A multirotor's four battery strings, at 88.8 V and 104 A each in hover, are fused and joined in this enclosure on the side of the battery rack; 20 are needed a year. It is held by four M5 screws, 86 mm apart fore and aft and 125 mm in height, and takes four bolt-down fuses with M8 holes at 51 mm, set 32 mm apart, a copper bar that joins their upper ends, and a twin fuse holder 42 mm high. Four leads enter below through M16 glands, two leave above through M20 glands and two small ones in front through M12 glands; a flat lid with a 3 mm foam gasket, squeezed to 2 mm, closes it against spray, and a water tank begins 148 mm out from the rack.

Bosses, gland seats and lid blocks all belong in one piece, and 20 a year don't pay for a mould. So I print it in PA12 powder, which also insulates. It is 140 x 166 mm and 66 mm deep to the rim, with 3 mm walls and a 4 mm floor. The 42 mm fuse holder keeps 22 mm above it for leads.

Eight 20 mm bosses take headed brass M8 inserts in 9.6 mm holes. Each boss stops 1.35 mm below the terminal level, so the copper is clamped on brass and no plastic creeps under the screw.

At each gland a recess thins the wall to 2 mm and seats the nut. The lid's screw blocks hang in the corners from 50 mm up and leave the floor free; powder needs no supports under them. Four stops, 2 mm high, set the gasket's squeeze.

The model, in CadQuery:

```python
"""Fuse box: the right one (side = -1) of two that share these measures; the left one (side = 1) holds a contactor.

The middle of its back, which lies on the rack, is the origin; x (u) runs forward, y (v) up and z (w) out from the rack.
"""

import cadquery as cq

CLEAR = {3: 3.4, 4: 4.5, 5: 5.5, 6: 6.6, 8: 9}  # ISO 273 medium
PILOT = 3.2  # for 4.2 thread-forming screws
LUGS = {"String": (15, 2.5, 9, 30), "Feed": (20, 3.5, 14, 37)}
TIERS = [464 + 125 * k for k in range(4)]  # the shelves' top faces
RAIL_HOLES = (72, 112, 198)
BOX = (140, 166, 68)
BOX_WALL = 3
BOX_FLOOR = 4
BOX_CORNER = 7
BOX_SCREWS = [(s * (RAIL_HOLES[2] - RAIL_HOLES[1]) / 2, t * (TIERS[2] - TIERS[1]) / 2) for s in (-1, 1) for t in (-1, 1)]
LID_SCREWS = [(s * (BOX[0] / 2 - BOX_CORNER), t * (BOX[1] / 2 - BOX_CORNER)) for s in (-1, 1) for t in (-1, 1)]
POLE_US, STRING_V, FUSE_HOLES, TERMINAL_H, TERMINAL_BOSS, CORNER_W = (-48, -16, 16, 48), -32, 51, 20, 20, 50
INSERT, INSERT_HEAD = (9.6, 12.7), (12.6, 1.35)  # headed heat-set insert M8: links and fuses are clamped on its head, clear of the plastic; its knurl, 10 across, is melted into the boss
FEED_V, FEED_US = STRING_V + FUSE_HOLES, POLE_US[:2]
LINK_T = 4
FUSE_BLADE = (16, 68, 2)
SEATS = {"String": FUSE_BLADE[2], "Feed": FUSE_BLADE[2] + LINK_T}  # what lies under a lug
GLANDS, SIGNAL_VS, SIGNAL_W = {"String": 16, "Feed": 20, "Signal": 12}, (-36, -58), 48
GLAND_SIZES, GLAND_WALL = {12: (15, 21, 7, 18, 5), 16: (19, 23, 7, 22, 5), 20: (24, 27, 9, 26, 6)}, 2  # EN 62444: flats, height, thread, and the nut's flats and height
GASKET_SQUEEZED = 2
LID_STOP = 6.5

TERMINALS = [(u, v) for v in (STRING_V, FEED_V) for u in POLE_US]
RIM_Z = BOX[2] - GASKET_SQUEEZED


def lug_axis(kind):
    return LUGS[kind][2] / 2 + 0.5


def lead_w(kind):
    """How far from a box's back its power leads run."""
    return TERMINAL_H + SEATS[kind] + lug_axis(kind)


def gland_places(kind):
    """On the outside of a wall, with z pointing out: the strings come from below, the feeds leave at the top and the signals in front."""
    if kind == "Signal":
        return [cq.Plane((BOX[0] / 2, v, SIGNAL_W), (0, 0, 1), (1, 0, 0)) for v in SIGNAL_VS]
    end, us = (-1, POLE_US) if kind == "String" else (1, FEED_US)
    return [cq.Plane((u, end * BOX[1] / 2, lead_w(kind)), (0, 0, 1), (0, end, 0)) for u in us]


def level(z):
    return cq.Workplane("XY", origin=(0, 0, z))


def box_room(wall):
    """The room between the lid screws' corner posts, up to the rim."""
    height = RIM_Z - CORNER_W
    posts = (
        level(CORNER_W)
        .pushPoints(LID_SCREWS)
        .rect(2 * BOX_CORNER - 2, 2 * BOX_CORNER - 2)
        .extrude(height)
        .edges("|Z")
        .fillet(3)
    )
    return level(CORNER_W).rect(BOX[0] - 2 * wall, BOX[1] - 2 * wall).extrude(height).cut(posts)


length, width, depth = BOX
box = (
    cq.Workplane("XY")
    .rect(length, width)
    .extrude(RIM_Z)
    .edges("|Z")
    .fillet(4)
    .copyWorkplane(level(BOX_FLOOR))
    .rect(length - 2 * BOX_WALL, width - 2 * BOX_WALL)
    .cutBlind(CORNER_W - BOX_FLOOR)
    .cut(box_room(BOX_WALL))
)

box = (
    box.copyWorkplane(level(RIM_Z))
    .pushPoints(LID_SCREWS)
    .circle(LID_STOP / 2)
    .extrude(GASKET_SQUEEZED)
    .copyWorkplane(level(BOX_FLOOR))
    .pushPoints(TERMINALS)
    .circle(TERMINAL_BOSS / 2)
    .extrude(TERMINAL_H - INSERT_HEAD[1] - BOX_FLOOR)
    .copyWorkplane(level(BOX_FLOOR))
    .pushPoints(TERMINALS)
    .circle(INSERT[0] / 2)
    .cutBlind(TERMINAL_H)
    .copyWorkplane(level(depth))
    .pushPoints(LID_SCREWS)
    .circle(PILOT / 2)
    .cutBlind(-14)
    .copyWorkplane(level(0))
    .pushPoints(BOX_SCREWS)
    .circle(CLEAR[5] / 2)
    .cutBlind(BOX_FLOOR)
)

for kind, size in GLANDS.items():
    for place in gland_places(kind):
        seat = cq.Workplane(place).workplane(offset=-GLAND_WALL)
        box = (
            box.copyWorkplane(seat)
            .circle(size / 2 + 0.2)
            .cutBlind(BOX_WALL)
            .copyWorkplane(seat)
            .circle(0.6 * GLAND_SIZES[size][3])  # seat for the nut
            .cutBlind(-BOX_WALL)
        )

result = box
```
